The front end of each roller rail on a lifting deck needs a brace to the carriage's side frame. From the rail's front inner corner, the side upright's inner face lies 440.8 mm outward, and the upright, 50.8 mm wide, is centred 203 mm further back. Its foot ends 9 mm above the rail's underside. The side frame's sill, level with the rail and of the same outside size with a 4.76 mm wall, starts just behind the upright, with its outer side in the plane of the upright's inner face, and butts on the brace's back. The rail is a hollow section of 50.8 × 101.6 mm, standing on edge, and the brace should continue it as a flush corner with nothing above or below. While a stack rolls on, the rail's end can press down with 9.4 kN. The two sides are mirror images; 100 braces are needed a year, for a damp and dusty place.

A flush corner calls for the rail's own section, so the brace is 50.8 × 101.6 mm with a 6.35 mm wall. Set 22° back from straight across, its outer end covers the upright's full width.

Both ends are saw cuts. The inner one is a mitre 56° from square, which halves the corner with the rail so that the walls meet edge to edge. The outer one is cut at 22° to lie flat on the upright. The front face is 475 mm long.

I treat it as a cantilever from the upright: 9.4 kN × 0.475 m = 4.5 kN m, or about 116 MPa. That is half of what S235 bears, but only in the full section. At the upright the lower wall has nothing behind it, and the 92.5 mm of height that is left would bear about 204 MPa, or 87%. So the sill must share the load, and its end must be welded to the brace all round: in torsion it could take the whole moment at about 106 MPa, against the 136 MPa that S235 bears in shear. The deck's cross plates will take some of it too. The section is the same above and below its middle, so one piece turned over serves the other side, and the saw needs no second pair of angles.

The part in CadQuery (millimetres):

```python
"""Diagonal. Its front face runs along x from the origin, which lies at the deck's front corner."""

import math
import cadquery as cq

IN = 25.4  # bar, tube and plate are stocked in inch sizes
T3 = 2.66
T6 = 6.35
THICK_WALL = T6
LIGHT = 2 * IN
HEAVY = 4 * IN
POST = 4.75 * IN
POST_X = 848
OUT_X = POST_X + POST / 2
UCP207 = (1.375 * IN, 47.6, 167, 48, 127, 17, 18, 93, 42.9, 17.5, 46.7)
SHIM = T3  # changed for a thicker or thinner one to set a bearing
RAIL_X = 358
MODULE = 4
PINION_TEETH = 18
MESH_GAP = 0.8
RACK_H = 1.75 * IN
RACK_X = OUT_X + RACK_H - MODULE  # pitch line
LEVEL_X = RACK_X + MODULE * PINION_TEETH / 2 + MESH_GAP
LEVEL_PAD_T = 1.375 * IN
SIDE_OUT = LEVEL_X - UCP207[1] - SHIM - LEVEL_PAD_T  # outer face of the uprights
SIDE_IN = SIDE_OUT - HEAVY
DIAGONAL_ANGLE = 22  # the diagonals are mitred to the rails' front ends, and run back to the front uprights


def box_tube(length, w, h, wall):
    """A sawn hollow section along x, about its middle; w is along y, h along z."""
    bore = cq.Workplane("XY").box(length, w - 2 * wall, h - 2 * wall).edges("|X").fillet(wall)
    return cq.Workplane("XY").box(length, w, h).edges("|X").fillet(2 * wall).cut(bore)


DIAGONAL_L = (SIDE_IN - RAIL_X) / math.cos(math.radians(DIAGONAL_ANGLE))  # along its front face
MITRE = 45 + DIAGONAL_ANGLE / 2  # of rail and diagonal, from a square cut


def slanted_end(x, angle, y):
    """The point at y on a saw cut that passes through (x, 0), at an angle from a square cut."""
    return (x + y * math.tan(math.radians(angle)), y)


# plan between the two saw cuts, wider than the tube
between_cuts = (
    cq.Workplane("XY")
    .polyline([
        slanted_end(0, MITRE, -LIGHT),
        slanted_end(DIAGONAL_L, DIAGONAL_ANGLE, -LIGHT),
        slanted_end(DIAGONAL_L, DIAGONAL_ANGLE, 2 * LIGHT),
        slanted_end(0, MITRE, 2 * LIGHT),
    ])
    .close()
    .extrude(HEAVY, both=True)
)

brace = (
    box_tube(DIAGONAL_L + 2 * LIGHT, LIGHT, HEAVY, THICK_WALL)
    .translate((DIAGONAL_L / 2, LIGHT / 2, 0))
    .intersect(between_cuts)
)

result = brace
```
